- Hard point in a drone's left wing, from which a boom with two lift rotors hangs.
- Datum: the boom's axis under the front screw; distances are aft / up, in mm.
- Two screws, at 0 and 187 aft, each clamp a flanged metal bush: 14 mm body, 22 mm flange 3.5 mm thick. The flanges' undersides are at 18 and 22.5 up, the bushes' tops at 62 and 45. An 18 mm collar sits on each.
- The screws lean 6.2° to the rib's plane.
- Power socket at 100 aft: 20 mm square up to 31 up, with a round 16 mm back above it and leads leaving sideways. The aileron servo's three thin leads cross the rib just above these, at 50 up.
- Wing tubes, bonded here: 32 mm at 28 / 42, 22 mm at 73 / 40 and 18 mm at 127 / 37.
- Wing skins, bonded above and below: the room between them is 337 mm long and 46 mm thick here. A strip behind the leading edge's seam takes its first 10 mm.
- Loads: 460 N up at the front screw with 350 N down at the rear, or 370 N up at the rear with 250 N down at the front, as one rotor pulls alone; 15 N m across each on landing; 640 N from the largest tube.
- 120 per year.

Bushes, socket and tubes all meet in this rib, so it is a solid block of 35 mm plywood. That thickness gives the rear bush's 30 mm flange a seat even though the screws lean. The outline is routed; the leaning holes and seats are then machined square to the boom.

Lift enters through the flanges, in spot faces from below: 22.5 mm at the front and 30.5 mm at the rear. At the front, 460 N on 226 mm² is 2 MPa. The collars lie in seats from above, 18.2 mm at the front and 24.2 mm at the rear. The front one takes 250 N down on 101 mm², or 2.5 MPa, and the rear one 350 N on 288 mm², or 1.2 MPa.

A sideways landing tilts the bushes in their holes, towards the block's faces and so across its plies, where birch yields at about 7 MPa. The front one has 40.5 mm of wood and bears with 4 MPa. The lean leaves 7.4 mm of wood beside its top, where a 25 mm block would leave only 2.4 mm. The rear one has only 19 mm, where the wing is thinner, with 9 mm of wood beside its top. In its hole alone it would see 6 x 15,000 / (14 x 19²) = 18 MPa, which is 2.5 times too much. So the rear flange is 30 mm wide and the rear collar 24 mm, and these carry the tilt on the plies' edges with 15,000 / 13.5 = 1,110 N. Half the collar's 298 mm², less 10 mm² that overhang the sloping wood at its aft edge, takes this with 8 MPa, where birch plywood bears over 20. That place needs a test.

The wider flange and collar are asked of the rear bush's and collar's designers, in place of 22 and 18 mm. The wing skins' designer is asked for holes to suit at the rear screw, 31.6 mm below and 25.6 mm above. The nine webs that end at this rib must each be 5 mm shorter, which is asked of their designer.

The socket sits against a step, which takes the push of plugging in. A 17 x 15 mm window lets its leads out, and the aileron servo's leads through.

The part in build123d (millimetres):

```python
"""Left boom rib. The wing's hard point. Each bush's flange and each collar lies in a spot face; the boom's socket sits against a step, with its back in a bore.

Drawn in the wing's frame: x outboard from the rib's middle, y aft, z up. The boom's axis under the front screw lies at (-3.6, 94.7, -31.7), and rises aft by 1.3 degrees."""

import math
from typing import NamedTuple
from build123d import *

LEFT = 1
UPPER, LOWER = 1, -1
SKIN = 0.95
GLUE = 0.1
LIP = 0.5


class Panel(NamedTuple):
    """A lifting surface in its own frame: x along the span, y along the chord, z across it."""
    rows: tuple  # x, leading edge, trailing edge, thickness inside the skins
    camber: float
    wall: float
    length: float
    stations: tuple
    hinge: tuple = ()  # x and y of both ends of its control surface's hinge line


WING = Panel(((0, 0, 371, 52), (1460, 77, 338, 31)), 0.04, SKIN, 1460, (-40, 1500), ((740, 290), (1440, 283)))  # NACA 4414 to 4412
TAIL = Panel(((0, 0, 264, 27.5), (400, 139, 322, 19), (445, 155, 328, 17), (470, 168, 332, 14.5), (487, 187, 334, 11), (499, 218, 336, 6), (505, 262, 337, 1.1)),
             0, SKIN, 507, (-80, -40, 0, 40, 80, 120, 160, 200, 240, 280, 320, 356, 386, 410, 432, 450, 465, 477, 487, 494, 499, 503, 505), ((16, 213), (440, 277)))
WING_AT, DIHEDRAL, INCIDENCE = (161, 528, 323), 1.2, 1.3
TAIL_AT, TAIL_RISE = (64, 1499, 344), 33
BOOM_X, BOOM_Z, BOOM_ROLL = 582, 298, 5
BOOM_SCREW_Y, BOOM_SCREW_Z = (622, 809), (68, 51)  # the heads' undersides stand this high over the boom's axis
BOOM_COLLAR = ((18, 24), 6)  # diameters of the front and the rear collar; their height
SPAR = 30
BOOM_PLUG_Y = 722
BUSH, BUSH_Z = (14, (22, 30), 3.5), (18, 22.5)  # body, the front and the rear flange, and their thickness; the undersides of the front and the rear flange, over the boom's axis
MAIN_JOINER = (650, 340, 30)
REAR_JOINER = (749, 335, 16)
SLEEVE_LENGTH = 462
SPAR_TUBE = (167, 10, 22, 1464)
RIB = 3
BOOM_RIB = 35  # seats the rear bush's wide flange, though the screws lean
BOOM_RIB_X = 424
REAR_SPAR = 9
WEBS = (*((y, 16, BOOM_RIB_X - BOOM_RIB / 2) for y in (90, 142, 182, 236)),
        *((y, BOOM_RIB_X + BOOM_RIB / 2, end - RIB / 2) for y, end in ((62, 735), (102, 910), (142, 1265), (182, 1265), (266, 735))), (222, 468, 910 - RIB / 2))
WEB_BRIDGE = 7
NOSE_STRIP_X, NOSE_STRIP = {WING: (11, 1454), TAIL: (8, 400)}, (0.8, 10)  # the strip behind the leading edge's seam: its ends; its wall and depth
TAIL_TUBES = ((70, 137), (126, 272))
TAIL_TUBE_D = 12
HINGE_DROP = 2.8
KNUCKLE = 3
PLUG = 20
PLUG_HEAD = 8
PLUG_BACK = (16, 6)
WING_FRAME = Pos(WING_AT) * Rot(0, -DIHEDRAL, 0) * Rot(-INCIDENCE, 0, 0)
TAIL_FRAME = Pos(TAIL_AT) * Rot(0, -TAIL_RISE, 0)
BOOM_FRAME = Pos(BOOM_X, 0, BOOM_Z) * Rot(0, BOOM_ROLL, 0)
FRAMES = {WING: WING_FRAME, TAIL: TAIL_FRAME}
BASE = (Align.CENTER, Align.CENTER, Align.MIN)
TOP = (Align.CENTER, Align.CENTER, Align.MAX)


def between(rows, at):
    """The row at any place, on curves that pass through the given rows and never overshoot them."""
    rates = [[(v - u) / (b[0] - a[0]) for u, v in zip(a, b)] for a, b in zip(rows, rows[1:])]
    slopes = [rates[0], *([2 * p * q / (p + q) if p * q > 0 else 0 for p, q in zip(a, b)] for a, b in zip(rates, rates[1:])), rates[-1]]
    k = max(0, min(len(rows) - 2, sum(r[0] <= at for r in rows) - 1))
    h = rows[k + 1][0] - rows[k][0]
    t = (at - rows[k][0]) / h
    return [(1 + 2 * t) * (1 - t) ** 2 * a + t * (1 - t) ** 2 * h * p + t * t * (3 - 2 * t) * b + t * t * (t - 1) * h * q
            for a, b, p, q in zip(rows[k], rows[k + 1], slopes[k], slopes[k + 1])]


def curve(points, ways=None):
    return Edge.make_spline([Vector(p) for p in points], ways, parameters=list(range(len(points))), scale=False)


def end_way(points):
    """The direction in which a curve through the points ends."""
    a, b, c = map(Vector, points[-3:])
    return (a - b * 4 + c * 3) / 2


def closed(edges, *corners):
    """A face bounded by the edges, and by straight lines from their end through the corners to their start."""
    path = [edges[-1] @ 1, *map(Vector, corners), edges[0] @ 0]
    return Face(Wire(edges + [Edge.make_line(a, b) for a, b in zip(path, path[1:]) if (a - b).length > 1e-6]))


def handed(part, side):
    return part if side == LEFT else mirror(part, Plane.YZ, mode=Mode.PRIVATE)


def point(place, *at):
    return (place * Pos(*at)).position


def way(place, *along):
    return point(place, *along) - place.position


def ordinate(u, thickness, camber, side):
    """A NACA four-digit section of chord 1."""
    half = 5 * thickness * (0.2969 * math.sqrt(u) - 0.126 * u - 0.3516 * u ** 2 + 0.2843 * u ** 3 - 0.1036 * u ** 4)
    return camber * ((0.8 * u - u * u) / 0.16 if u < 0.4 else (0.2 + 0.8 * u - u * u) / 0.36) + side * half


def panel_row(panel, x):
    """Leading edge, trailing edge and thickness over chord, inside the skins."""
    _, lead, trail, thickness = between(panel.rows, x)
    lead, trail = lead + panel.wall, trail - panel.wall - LIP
    return lead, trail, thickness / (trail - lead)


def panel_z(panel, x, y, side):
    """The height of a skin's inner face."""
    lead, trail, thickness = panel_row(panel, x)
    u = min(max((y - lead) / (trail - lead), 0), 1)
    return (trail - lead) * ordinate(u, thickness, panel.camber, side) + side * LIP * u


def hinge_frame(panel):
    """In the panel: x along the hinge from its inner end, y aft."""
    inner, outer = (Vector(x, y, panel_z(panel, x, y, UPPER) + panel.wall - HINGE_DROP) for x, y in panel.hinge)
    along = (outer - inner).normalized()
    return Location(Plane(inner, x_dir=along, z_dir=Vector(0, 0, 1) - along * along.Z))


def pierce(frame, start, along, z=0.0):
    """Where a line crosses the plane at height z of a frame, in that frame."""
    a, d = point(frame.inverse(), *start), way(frame.inverse(), *along)
    return a + d * ((z - a.Z) / d.Z)


def strip_place(panel):
    """In the panel: x along the leading edge, from the inner end of its strip."""
    inner, outer = (Vector(x, panel_row(panel, x)[0]) for x in NOSE_STRIP_X[panel])
    return Pos(inner) * Rot(0, 0, math.degrees(math.atan2(outer.Y - inner.Y, outer.X - inner.X)))


def window(width, height, x, z, radius=10):
    with BuildSketch() as opening:
        with Locations((x, z)):
            RectangleRounded(width, height, radius)
    return opening.sketch


def panel_tubes(panel):
    """The tubes in a panel, in the product: a point on each, its direction, its diameter and the x where it ends in the panel."""
    if panel is TAIL:
        return [(point(TAIL_FRAME, 0, y, 0), way(TAIL_FRAME, 1, 0, 0), TAIL_TUBE_D, end) for y, end in TAIL_TUBES]
    sleeves = [(Vector(0, y, z), Vector(1, 0, 0), d + 2, SLEEVE_LENGTH) for y, z, d in (MAIN_JOINER, REAR_JOINER)]
    return sleeves + [(point(WING_FRAME, 0, *SPAR_TUBE[:2]), way(WING_FRAME, 1, 0, 0), SPAR_TUBE[2], SPAR_TUBE[3])]


def in_rib(place, start, along):
    """Where a line crosses a rib, in its sketch."""
    return tuple(pierce(place * Location(Plane.YZ), start, along))[:2]


def rib_outline(panel, place, thickness):
    """A rib inside both skins, from the nose to the rear spar or to where it gets too thin."""
    corners = lambda y: [point(place, face * thickness / 2, y, 0) for face in (-1, 1)]
    height = lambda y, side: side * (min(side * (panel_z(panel, p.X, p.Y, side) - p.Z) for p in corners(y)) - GLUE)
    behind = lambda y: min(p.Y - panel_row(panel, p.X)[0] - 0.6 for p in corners(y))
    nose = 0
    for _ in range(5):
        nose -= behind(nose)
    end = nose + 30
    while height(end + 1, UPPER) - height(end + 1, LOWER) > 3.5:
        end += 1
    if panel.hinge and panel.hinge[0][0] < place.position.X < panel.hinge[1][0]:
        ahead = lambda y: max(point(hinge_frame(panel).inverse(), *p).Y for p in corners(y)) + KNUCKLE / 2 + REAR_SPAR + 0.1
        for _ in range(3):
            end -= ahead(end)
    ys = [nose + (end - nose) * (1 - math.cos(k * math.pi / 24)) for k in range(1, 13)]
    top, under = ([(nose, -place.position.Z), *[(y, height(y, side)) for y in ys]] for side in (UPPER, LOWER))
    rise = Vector(0, (top[1][1] - under[1][1]) / 2)
    return closed([curve(under[::-1], [-end_way(under), rise]), curve(top, [rise, end_way(top)])])


def rib(panel, place, thickness, *openings, lightened=(), drilled=False):
    """A plywood rib with the holes for the panel's tubes, unless these are drilled, the notches for its webs and nose strip, and the lightening holes that fit."""
    world, x = FRAMES[panel] * place, place.position.X
    holes = []
    for start, along, d, end in panel_tubes(panel):
        if x < end and not drilled:
            slant = math.radians(along.get_angle(way(world, 1, 0, 0)))
            holes.append((in_rib(world, start, along), d / math.cos(slant) + thickness * math.tan(slant) + 0.15))
    for y in lightened:
        top, under = (panel_z(panel, x, y, side) for side in (UPPER, LOWER))
        d = min(round(top - under - 12), 24)
        if d >= 8 and all(abs(y - at[0]) > (d + other) / 2 + 5 for at, other in holes):
            holes.append(((y, (top + under) / 2), d))
    notches = [Pos(y - place.position.Y, panel_z(panel, x, y, UPPER)) * Face.make_rect(0.75 * thickness, 2 * WEB_BRIDGE + 1) for y, x0, x1 in WEBS if panel is WING and x0 < x < x1]
    if NOSE_STRIP_X[panel][0] < x < NOSE_STRIP_X[panel][1]:
        in_strip = strip_place(panel).inverse() * place
        nose = max((NOSE_STRIP[1] + 0.4 - point(in_strip, face * thickness / 2, 0, 0).Y) / way(in_strip, 0, 1, 0).Y for face in (-1, 1))
        notches.append(Pos(nose - 20, 0) * Face.make_rect(40, 80))
    with BuildPart() as plate:
        with BuildSketch(Plane.YZ):
            add(rib_outline(panel, place, thickness))
            for at, d in holes:
                with Locations(at):
                    Circle(d / 2, mode=Mode.SUBTRACT)
            for opening in (*openings, *notches):
                add(opening, mode=Mode.SUBTRACT)
        extrude(amount=thickness / 2, both=True)
    return plate.part


def boom_in_rib():
    return (WING_FRAME * Pos(BOOM_RIB_X, 0, 0)).inverse() * BOOM_FRAME


def bush_ends(k):
    """Over the boom's axis: the underside of a bush's flange, and its top."""
    return BUSH_Z[k], BOOM_SCREW_Z[k] - BOOM_COLLAR[1]


def boom_rib_blank():
    leads = point(boom_in_rib(), 0, BOOM_PLUG_Y, SPAR / 2 + 2 * PLUG_HEAD + PLUG_BACK[1] + 7.5)
    return rib(WING, Pos(BOOM_RIB_X, 0, 0), BOOM_RIB, window(PLUG_BACK[0] + 1, 15, leads.Y, leads.Z, 4), lightened=(60,))


side = LEFT

step = SPAR / 2 + 2 * PLUG_HEAD + 0.05
with BuildPart() as block:
    add(boom_rib_blank())
    with Locations(boom_in_rib()):
        for k, y in enumerate(BOOM_SCREW_Y):
            foot, top = bush_ends(k)
            with Locations((0, y, foot + BUSH[2])):
                Cylinder(BUSH[0] / 2, 80, align=BASE, mode=Mode.SUBTRACT)
                Cylinder(BUSH[1][k] / 2 + 0.25, 10, align=TOP, mode=Mode.SUBTRACT)
            with Locations((0, y, top)):
                Cylinder(BOOM_COLLAR[0][k] / 2 + 0.1, 10, align=BASE, mode=Mode.SUBTRACT)
        with Locations((0, BOOM_PLUG_Y, step)):
            Box(60, PLUG + 0.2, 20, align=TOP, mode=Mode.SUBTRACT)
            Cylinder(PLUG_BACK[0] / 2 + 0.1, PLUG_BACK[1] + 3, align=BASE, mode=Mode.SUBTRACT)

result = handed(block.part, side)
```
